Background: a broadcast camera sits in a cage between two side plates that tilt together. The cage needs a member across its upper rear to keep the plates parallel and to hold the camera's rain cover.

From the tilt axis, y toward the lens, z up, x from the middle:
- Plates' inner faces at x = ±186.65.
- Two M4 screws come through each plate at y = −114, z = 81 and 91.
- The cover's flat front edge lies against a face at y = −120, with three M3 screws at x = −144, 0 and 144, z = 89.
- The camera's cloth sleeve passes below, up to z = 75.
- Sideways load: 20 N from a 6.5 kg camera at 3 m/s². The camera's weight rests elsewhere.
- Every gram here has to be balanced below the axis. Rain gets in at times.
- 20 a year.

The load is small, so fixings and weight set the size. A 6061-T6 bar of 12 x 20 mm, 373.3 mm long, fills the gap between the plates. Its squared ends hold them parallel.

The 20 mm height takes two M4 threads one above the other in each end, 10 mm apart, so the bar can't turn about a single screw. They are 11.5 mm deep. The bar's underside is at z = 76, just clear of the sleeve, and its rear face at y = −120 gives the cover a flat seat.

Fourteen 10 mm holes at 24 mm pitch take out about 36 g of 240 g. The outermost end about 12 mm short of the end threads' drill holes. The three cover screws fall midway between holes of this row, where the metal is whole. The bar is milled and drilled from one side, then from its ends, and anodised against the damp.

The model, in CadQuery:

```python
"""Top rail."""

import cadquery as cq

PLATE = 6.35
PITCH = {3: 0.5, 4: 0.7, 5: 0.8, 6: 1, 8: 1.25}
YOKE_X = 212
YOKE_W = 30
CHEEK_GAP = 4
CHEEK_X = YOKE_X - YOKE_W / 2 - CHEEK_GAP
CAGE_L, CAGE_Y, CAGE_TOP = 2 * (CHEEK_X - PLATE), -120, 96
TOP_RAIL, RAIL_HOLE_D, RAIL_HOLE_STEP, RAIL_HOLES, RAIL_SCREWS = (12, 20), 10, 24, 14, 10
COVER_SCREWS_X = (-144, 0, 144)
SIDES = (-1, 1)


def tapped(places, size, depth):
    """Blind threads, with the core hole three pitches deeper."""
    return places.cboreHole(round(size - PITCH[size], 1), size, depth, depth + 3 * PITCH[size])


RAIL_AT = (CAGE_Y + TOP_RAIL[0] / 2, CAGE_TOP - TOP_RAIL[1] / 2)
COVER_SCREWS = [(x, 3) for x in COVER_SCREWS_X]

behind = cq.Workplane("XZ", origin=(0, CAGE_Y, RAIL_AT[1]))
rail = (
    cq.Workplane("XY")
    .box(CAGE_L, *TOP_RAIL)
    .translate((0, *RAIL_AT))
    .copyWorkplane(behind)
    .rarray(RAIL_HOLE_STEP, 1, RAIL_HOLES, 1)
    .hole(RAIL_HOLE_D)
    .copyWorkplane(behind)
    .pushPoints(COVER_SCREWS)
    .hole(3)
)
for s in SIDES:
    end = cq.Workplane(cq.Plane(origin=(s * CAGE_L / 2, *RAIL_AT), xDir=(0, 1, 0), normal=(s, 0, 0)))
    rail = tapped(rail.copyWorkplane(end).rarray(1, RAIL_SCREWS, 1, 2), 4, 11.5)

result = rail
```
